Where a drone's rear hatch meets the fuselage at its front edge, something must support the skin's free edge, carry a seal and hold the hatch down. The seam is an arch across the back, about 152 mm wide at its feet and 40 mm high. At its feet lies a flat sill, which runs round the hatch's opening. Fuselage skin and hatch are both 1.5 mm thick and flush outside, with an open gap of 0.8 mm between them. The seal is a foam tape 6 mm wide and 3 mm thick, to be squeezed to 2.2 mm under the hatch. A tongue 16 mm wide on the hatch hooks underneath at the crown. It reaches 3 mm forward past the seam, and its flat top lies 5.9 mm below the outer surface at the middle. It pulls up with at most 20 N. The part stays in the fuselage, in rain and sun-warmed air, and 60 a year are required.

This is a curved strip with a different depth on each side of the seam, so I print it in sintered nylon and glue it under the edge of the fuselage skin.

It reaches 8 mm past the skin's edge, 7.2 mm of it under the hatch. There its top is sunk to 3.7 mm below the outer surface. With a 1.5 mm hatch above, that leaves the 2.2 mm the tape needs. Its underside is at 5.5 mm, which gives the tongue 0.4 mm of play at its middle only. The tongue's top is flat, and the underside falls by about 0.4 mm to its front corners, so there no play is left. The tongue bears on these corners when the tape pushes the hatch up. Where the prints come out tight, they must be filed until the hatch lies flush.

The ledge is only 1.8 mm thick under the tape, but the tongue bears forward of the seam, where nearly all of it is 3.9 mm thick.

A rib 7 mm wide runs along the arch and reaches 15 mm below the outer surface, to keep the skin's edge from flexing. It starts 3.5 mm forward of the seam, so the tongue's 3 mm reach stops just short of it.

The part in CadQuery (millimetres):

```python
"""Spine ledge, drawn where it stands in the drone: x runs aft from the nose, y to the right, z up from the floor.

The crown of the seam lies at about x = 836, z = 381.
"""

import math
import cadquery as cq

BOND = 0.12  # glue line under a formed skin
SLIP = 0.1  # glue line or sliding play in a printed seat
HULL_ROWS = [
    (0, 5, 263, 253, 2.0), (40, 38, 294, 224, 2.1), (100, 78, 326, 201, 2.2), (200, 118, 366, 182, 2.25),
    (330, 135, 397, 171, 2.3), (480, 131, 408, 167, 2.35), (640, 115, 403, 171, 2.35), (800, 94, 386, 179, 2.3),
    (950, 75, 366, 189, 2.25), (1100, 59, 345, 202, 2.15), (1250, 47, 326, 214, 2.05), (1450, 38, 305, 225, 2.0),
    (1600, 33, 294, 228, 2.0), (1680, 31, 291, 229, 2.0), (1720, 30.5, 290.5, 229.5, 2.0),
]
HULL_WALL = 1.5
DRAFT = 1.5
REAR_HATCH = cq.Plane(cq.Location((830, 0, 344), (0, 1, 0), 9))
SILL_Z = -1.4  # top of the sill, from the plane of the hatch's rim
LEDGE_W = 8
LEDGE_DEPTH = 5.5
TAPE_SEAT = 3.7
LEDGE_RIB = (3.5, 15, 7)  # its distance from the seam, depth and width
X = cq.Vector(1, 0, 0)


def tan(degrees):
    return math.tan(math.radians(degrees))


def steps(a, b, count):
    return [a + (b - a) * k / (count - 1) for k in range(count)]


def smooth(rows):
    """A cubic spline through rows (x, a, b, ...), as a function of x."""
    xs = [row[0] for row in rows]
    gaps = [b - a for a, b in zip(xs, xs[1:])]
    columns = []
    for values in list(zip(*rows))[1:]:
        rates = [(b - a) / h for a, b, h in zip(values, values[1:], gaps)]
        slopes = [rates[0], *(2 * p * q / (p + q) if p * q > 0 else 0 for p, q in zip(rates, rates[1:])), rates[-1]]
        for _ in range(30):
            slopes[0], slopes[-1] = (3 * rates[0] - slopes[1]) / 2, (3 * rates[-1] - slopes[-2]) / 2
            for k in range(1, len(gaps)):
                a, b = gaps[k - 1], gaps[k]
                slopes[k] = (b * (3 * rates[k - 1] - slopes[k - 1]) + a * (3 * rates[k] - slopes[k + 1])) / (2 * (a + b))
        columns.append((values, slopes))

    def at(x):
        k = min(max(sum(start <= x for start in xs) - 1, 0), len(gaps) - 1)
        h, t = gaps[k], (x - xs[k]) / gaps[k]
        return [(1 - t) ** 2 * ((1 + 2 * t) * v[k] + t * h * m[k]) + t * t * ((3 - 2 * t) * v[k + 1] + (t - 1) * h * m[k + 1])
                for v, m in columns]

    return at


def spline(points):
    return cq.Edge.makeSpline(points, parameters=[float(k) for k in range(len(points))])


def flipped(points):
    """The same run on the left side, in the other direction."""
    return [cq.Vector(p.x, -p.y, p.z) for p in reversed(points)]


def offset_point(surface, s, t, distance, across):
    """The point t of the section s, moved square to the surface by distance while it stays in the plane across."""
    point = surface(s, t)
    if not distance:
        return point
    normal = (surface(s + 0.05, t) - surface(s - 0.05, t)).cross(surface(s, t + 1e-4) - surface(s, t - 1e-4)).normalized()
    flat = normal - across * normal.dot(across)
    return point + flat * (distance / flat.dot(flat))


def oval(t, half, height, fullness):
    """Half a full oval with draft at its rim: t from 0 to 1 gives (along the parting, off the parting)."""
    c, s = math.cos(math.pi * t), math.sin(math.pi * t)
    r = (abs(c) ** fullness + abs(s) ** fullness) ** (-1 / fullness)
    return half * c * r - tan(DRAFT) * height * s * r * c, height * s * r


HULL = smooth([(math.sqrt(x + 15), *rest) for x, *rest in HULL_ROWS])


def hull(x, t):
    """The right half of the fuselage: t runs from the crown to the keel."""
    width, top, bottom, fullness = HULL(math.sqrt(x + 15))
    z, y = oval(t, (top - bottom) / 2, width, fullness)
    return cq.Vector(x, y, (top + bottom) / 2 + z)


def hull_point(x, t, inset=0):
    point = offset_point(hull, x, t, inset, X)
    return cq.Vector(x, 0, point.z) if t in (0, 1) else point


def hull_run(x, inset=0):
    return [hull_point(x, t, -inset) for t in steps(0, 1, 15)]


def stations(x0, x1):
    """Sections along the fuselage, closer together toward the nose."""
    a, b = math.sqrt(x0 + 15), math.sqrt(x1 + 15)
    return [u * u - 15 for u in steps(a, b, max(4, round(b - a) + 1))]


def hull_wire(x, inset=0):
    run = hull_run(x, inset)
    return cq.Wire.assembleEdges([spline(run), spline(flipped(run))])


def hull_body(x0, x1, inset=0):
    return cq.Workplane(obj=cq.Solid.makeLoft([hull_wire(x, inset) for x in stations(x0, x1)]))


INSIDE = HULL_WALL + BOND  # from the outside of the fuselage to what is glued into it
SPINE_SEAM = (800, 890)


def seam_slice(reach, foot=SILL_Z + SLIP):
    """A slice across the fuselage over the sill; reach is counted from the seam toward the hatch."""
    return (
        cq.Workplane(REAR_HATCH)
        .workplane(offset=foot)
        .moveTo(reach[0], 0)
        .box(reach[1] - reach[0], 400, 130 - foot, centered=(False, True, False))
    )


def seam_arch(reach, depths):
    outer, inner = (hull_body(*SPINE_SEAM, depth) for depth in depths)
    return outer.intersect(seam_slice(reach)).cut(inner)


def tape_groove():
    return seam_slice((-0.5, LEDGE_W + 0.5), -5).cut(hull_body(*SPINE_SEAM, TAPE_SEAT))


rib_w = LEDGE_RIB[2]

result = (
    seam_arch((-LEDGE_RIB[0] - rib_w, LEDGE_W), (INSIDE, LEDGE_RIB[1]))
    .cut(seam_slice((-LEDGE_RIB[0], LEDGE_W + 1), -5).intersect(hull_body(*SPINE_SEAM, LEDGE_DEPTH)))
    .cut(tape_groove())
)
```
